- Carries the lower leg of a child's walking robot from the knee drive's output, on the left side.
- Datum: knee axis on the output hub's face; X backward, Y up, Z outward.
- Hub: 55 mm across, with a 16 mm spigot 2 mm high. Six M5 threads on a 34 mm circle, one at 5° from X toward Y. A 4 mm dowel at radius 19.5, at 35°, stands out 4.5 mm.
- Below: a bracket for two guide rods bolts on at Y = −79, centred on X = 0, Z = 24. It has four M5 clearance holes at ±19 in X and ±8 in Z.
- The drive's cover starts at Z = 7.5 and reaches 56 mm below the axis.
- The child's knee is inboard: stay within Z = −15, with nothing protruding.
- Loads: 60 Nm about the axis; 580 N upward, 97 mm inboard of the rods.
- 60 a year, indoors.

The rods' bracket sits 24 mm outboard of the hub's face, beyond the drive's cover. The link is therefore an L: a flat arm inboard of the cover, and a foot that turns outward below it.

The arm is 52 mm wide and 10 mm thick. The 580 N act 68 mm from its middle plane and bend it with 39 Nm; 39,400 / (52 × 10² / 6) = 45 MPa. The 60 Nm knee torque acts across the 52 mm and adds only 13 MPa. A welded L would lose strength at the joint in 7075, so the link is milled from one block.

The foot is 14 mm thick, which gives the four M5 full threads and leaves 9 mm below the cover. At the top, a 62 mm disc takes the spigot and the dowel, which fixes the angle. Six M5 are countersunk from the child's side and end flush; each would carry 590 N if friction failed. A small lug points forward from the disc.

The part in build123d (millimetres):

```python
"""Left shank link."""

import math
from functools import cache
from build123d import *

HUB_X = 162
ANKLE_HUB_X = 157
RANGE = {"hip": (-20, 125), "knee": (0, 110), "ankle": (-30, 20)}
CLEAR = {3: 3.4, 4: 4.5, 5: 5.5, 6: 6.6}
SINK = 2.24
LEAD_IN = 0.4
SPIGOT_D = 16
SPIGOT_H = 2
LINK_CIRCLE = 34
INDEX_R = 19.5
INDEX_Z = -4.5
INDEX_HOLE = 4.05
HOUSING_Z = 15
DECK_Z = 43
HOUSING_HALF = 26
ROD_Z = 29
END_BOLTS = [(y, z) for y in (-19, 19) for z in (-8, 8)]
LINK_T, FLANGE_R, LINK_FILLET = 10, 31, 5.5
SHANK_DROP, SHANK_FOOT, KNEE_LUG = 79, 14, [(-18, -4, 10), (-35, -8, 3.5)]
HUB_TURN = {joint: (1 if joint == "ankle" else -1) * sum(ends) / 2 for joint, ends in RANGE.items()}  # about +Z, from the middle of the range


def polar(r, angle):
    return r * math.cos(math.radians(angle)), r * math.sin(math.radians(angle))


def circle_of(d, count, start=0):
    return [polar(d / 2, start + k * 360 / count) for k in range(count)]


def corner(before, at, after):
    """Start, middle and end of the arc that rounds a corner, and the angle that it turns to the left."""
    p, r = Vector(*at[:2]), at[2]
    u, v = (p - Vector(*before[:2])).normalized(), (Vector(*after[:2]) - p).normalized()
    turn = math.atan2(u.cross(v).Z, u.dot(v))
    back = r * math.tan(abs(turn) / 2)
    return p - u * back, p + (v - u).normalized() * r * (1 / math.cos(turn / 2) - 1), p + v * back, math.degrees(turn)


def linked(arcs):
    """A face bounded by arcs (start, middle, end) and the straight lines between them."""
    edges = []
    for (a, m, b), following in zip(arcs, arcs[1:] + arcs[:1]):
        if (b - a).length > 1e-6:
            edges.append(Edge.make_three_point_arc(a, m, b))
        if (following[0] - b).length > 1e-6:
            edges.append(Edge.make_line(b, following[0]))
    face = Face(Wire(edges))
    return face if face.normal_at().Z > 0 else -face


def outline(rows):
    """A polygon (x, y, corner radius)."""
    return linked([corner(rows[k - 1], row, rows[(k + 1) % len(rows)])[:3] for k, row in enumerate(rows)])


def pane(x, y, w, h, r):
    """A rectangle with round corners about x, y."""
    return outline([(x + a * w / 2, y + b * h / 2, r) for a, b in ((-1, -1), (1, -1), (1, 1), (-1, 1))])


def hull(circles, grow=0):
    """What a band encloses that is drawn anticlockwise round circles (x, y, radius)."""
    out = [math.degrees(math.atan2(b[1] - a[1], b[0] - a[0]) - math.acos((a[2] - b[2]) / math.dist(a[:2], b[:2])))
           for a, b in zip(circles, circles[1:] + circles[:1])]
    return linked([[Vector(x, y) + Vector(*polar(r + grow, out[k - 1] + f * ((out[k] - out[k - 1]) % 360))) for f in (0, 0.5, 1)]
                   for k, (x, y, r) in enumerate(circles)])


def blended(faces, radius):
    """Overlapping faces as one, with a cutter's radius in the corners where they cross."""
    own = [v.center() for face in faces for v in face.vertices()]
    with BuildPart() as slab:
        for face in faces:
            prism(face, -1, 0)
        fillet([e for e in slab.edges().filter_by(Axis.Z) if min(e.distance_to(p) for p in own) > 1e-4], radius)
    return slab.faces().sort_by(Axis.Z)[-1]


def prism(face, start, end, plane=Plane.XY, mode=Mode.ADD):
    """Extrudes a face that is drawn on a plane, between two heights above it."""
    extrude(plane.offset(start) * face, end - start, dir=plane.z_dir, mode=mode)


def posts(points, d, start, end, plane=Plane.XY, mode=Mode.ADD):
    with Locations(*[plane.location * Pos(x, y, (start + end) / 2) for x, y in points]):
        Cylinder(d / 2, abs(end - start), mode=mode)


def holes(points, d, start, end, plane=Plane.XY):
    posts(points, d, start, end, plane, Mode.SUBTRACT)


def sunk(points, d, start, way, plane=Plane.XY, depth=LEAD_IN):
    """A 90 degree mouth on holes of diameter d that run from start in the direction of way (1 or -1)."""
    with Locations(*[plane.location * Pos(x, y, start + way * depth / 2) for x, y in points]):
        Cone(*(d / 2 + depth, d / 2)[::way], depth, mode=Mode.SUBTRACT)


def countersunk(points, m, start, end, plane=Plane.XY):
    holes(points, CLEAR[m], start, end, plane)
    sunk(points, CLEAR[m], start, 1 if end > start else -1, plane, (SINK * m - CLEAR[m]) / 2)


def mirrored(piece, plane):
    with BuildPart() as part:
        add(piece.mirror(plane))
    return part.part


CENTRE = [(0, 0)]
FRONT = Plane.XZ  # drawn in x and z; heights above it are -y
LINK_SCREWS = {joint: circle_of(LINK_CIRCLE, 6, turn) for joint, turn in HUB_TURN.items()}
LINK_INDEX = {joint: [polar(INDEX_R, turn + (-90 if joint == "hip" else 90))] for joint, turn in HUB_TURN.items()}
END_HALF = (DECK_Z - HOUSING_Z) / 2
INDEX_FLOOR = INDEX_Z - 0.5


def flange(joint, *arms):
    """The disc on an output hub, with its arm."""
    prism(blended([Face(Wire.make_circle(FLANGE_R)).rotate(Axis.Z, 160), *arms], LINK_FILLET), -LINK_T, 0)
    holes(LINK_INDEX[joint], INDEX_HOLE, INDEX_FLOOR, 0)
    holes(CENTRE, SPIGOT_D, -SPIGOT_H - 0.5, 0)
    sunk(CENTRE, SPIGOT_D, 0, -1)
    countersunk(LINK_SCREWS[joint], 5, -LINK_T, 0)


SHANK_ROD_Z = ANKLE_HUB_X + ROD_Z - HUB_X
SHANK_BOLTS = [(y, SHANK_ROD_Z + z) for y, z in END_BOLTS]


@cache
def make_shank_link(side=1):
    if side < 0:
        return mirrored(make_shank_link(), Plane.XY)
    with BuildPart() as part:
        flange("knee", pane(0, -SHANK_DROP / 2, 2 * HOUSING_HALF, SHANK_DROP, 1), hull(KNEE_LUG))
        prism(pane(0, SHANK_FOOT / 2 - SHANK_DROP, 2 * HOUSING_HALF, SHANK_FOOT, 1), 0, SHANK_ROD_Z + END_HALF)
        holes(SHANK_BOLTS, 5, SHANK_DROP - SHANK_FOOT, SHANK_DROP, FRONT)
    return part.part


result = make_shank_link(1)
```
